Under the hinged seat of a weight bench, this part holds the lower end of the seat's support at two settings, level and raised 18 degrees, and lets the user change between them by lifting the seat. Measured from the seat's hinge axis, two links hang from a bolt 163 mm out along the seat; they are 186 mm between centres, stand 21 mm apart inside, and carry a 12 mm cross pin, with a hand knob on one end, that pushes with up to 4,400 N, down and forward. The part spans from the frame's front leg, whose upper face falls forward at 39 degrees, to a post whose rear face leans forward 19 degrees from upright; 112.5 mm below the hinge these faces lie 145.3 and 342.9 mm ahead of it, and 20,000 parts a year are wanted.

Two settings and a captive pin suggest a slot with a notch at one end. I cut it through both walls of a 75 x 20 x 2 mm tube in S355. The 20 mm width leaves 0.5 mm to each link.

The slot is 13 mm wide for the 12 mm pin. Its notch, 15 mm deep, lies at the rear. With the seat raised, the links push within 13 degrees of the notch's own direction, so load drives the pin in. Lifting the seat frees it; the user then draws it forward by its knob, as it would otherwise drop back into the notch. The pin runs 79 mm forward, down a 13 degree slope, and the slot's end stops it with the seat level. There the two walls see 4,400 / (2 x 2 x 12) = 92 MPa in bearing.

The 75 mm depth leaves at least 19 mm of wall above and below the slot. The ends are sawn to lie flat on leg and post for welding, and the slot is milled.

The part in CadQuery (millimetres):

```python
"""Guide. Its origin lies on the front leg's upper face, at the middle of the tube's depth:
145.3 mm ahead of the seat's hinge axis and 112.5 mm below it. x runs forward and z up.
The points below are placed from the floor under the hinge axis, which is PIVOT."""

import cadquery as cq
from math import atan2, cos, degrees, hypot, radians, sin, sqrt, tan

WALL = 2
SPINE = (40, 80, 8)
GUIDE = (75, 20, 4)
POST = (40, 40, 6)
PIVOT, APEX = cq.Vector(0, 0, 393), cq.Vector(19, 0, 357)
FRONT_SLOPE = 39
GUIDE_Z = 280.5
PEG = cq.Vector(348, 0, 234)
POST_LEAN = 19
SEAT_ANGLE = 18
LINK_AT = 163
LINK_L = 186
SLOT_W = 13
SLOT_SLOPE = 13
NOTCH_Z, NOTCH_DEPTH = 272, 15


def way(angle):
    """The direction that rises by angle from +x, in the side view."""
    return cq.Vector(cos(radians(angle)), 0, sin(radians(angle)))


def cross(p, a, q, b):
    """Where the line through p at angle a meets the line through q at angle b."""
    return p + way(a) * ((q - p).dot(way(b + 90)) / way(a).dot(way(b + 90)))


def reach(centre, length, q, angle):
    """The furthest point, on the line through q at angle, that lies length from centre."""
    return q + way(angle) * ((centre - q).dot(way(angle)) + sqrt(length**2 - (centre - q).dot(way(angle + 90)) ** 2))


def link_hinge(angle):
    return PIVOT + way(angle) * LINK_AT


FRONT_TOP = APEX + way(90 - FRONT_SLOPE) * (SPINE[0] / 2)
POST_UP = 90 - POST_LEAN
GUIDE_START = cross(cq.Vector(0, 0, GUIDE_Z), 0, FRONT_TOP, -FRONT_SLOPE)
GUIDE_L = (cross(GUIDE_START, 0, PEG - way(-POST_LEAN) * (POST[0] / 2), POST_UP) - GUIDE_START).x
NOTCH = reach(link_hinge(SEAT_ANGLE), LINK_L, cq.Vector(0, 0, NOTCH_Z), 0)
SLOT_START = NOTCH + way(100) * NOTCH_DEPTH
SLOT_END = reach(link_hinge(0), LINK_L, SLOT_START, -SLOT_SLOPE)


def tube(size, start, end, wall=WALL):
    """A rectangular tube along x."""
    depth, width, r = size
    plane = cq.Workplane("YZ", origin=(start, 0, 0))
    outer = plane.rect(width, depth).extrude(end - start).edges("|X").fillet(r)
    inner = plane.rect(width - 2 * wall, depth - 2 * wall).extrude(end - start).edges("|X").fillet(r - wall)
    return outer.cut(inner)


SLOT_PATH = [((p - GUIDE_START).x, (p - GUIDE_START).z) for p in (NOTCH, SLOT_START, SLOT_END)]

# side view between the sloping front and the leaning post
h = GUIDE[0]
front = h / tan(radians(FRONT_SLOPE))
back = h * tan(radians(POST_LEAN))
side = (
    cq.Workplane("XZ")
    .polyline([(front, -h), (GUIDE_L - back, -h), (GUIDE_L + back, h), (-front, h)])
    .close()
    .extrude(GUIDE[1], both=True)
)

part = tube(GUIDE, -GUIDE[0], GUIDE_L + GUIDE[0]).intersect(side)

for (x0, z0), (x1, z1) in zip(SLOT_PATH, SLOT_PATH[1:]):
    slot = (
        cq.Workplane("XZ")
        .center((x0 + x1) / 2, (z0 + z1) / 2)
        .slot2D(hypot(x1 - x0, z1 - z0) + SLOT_W, SLOT_W, degrees(atan2(z1 - z0, x1 - x0)))
        .extrude(GUIDE[1], both=True)
    )
    part = part.cut(slot)

result = part
```
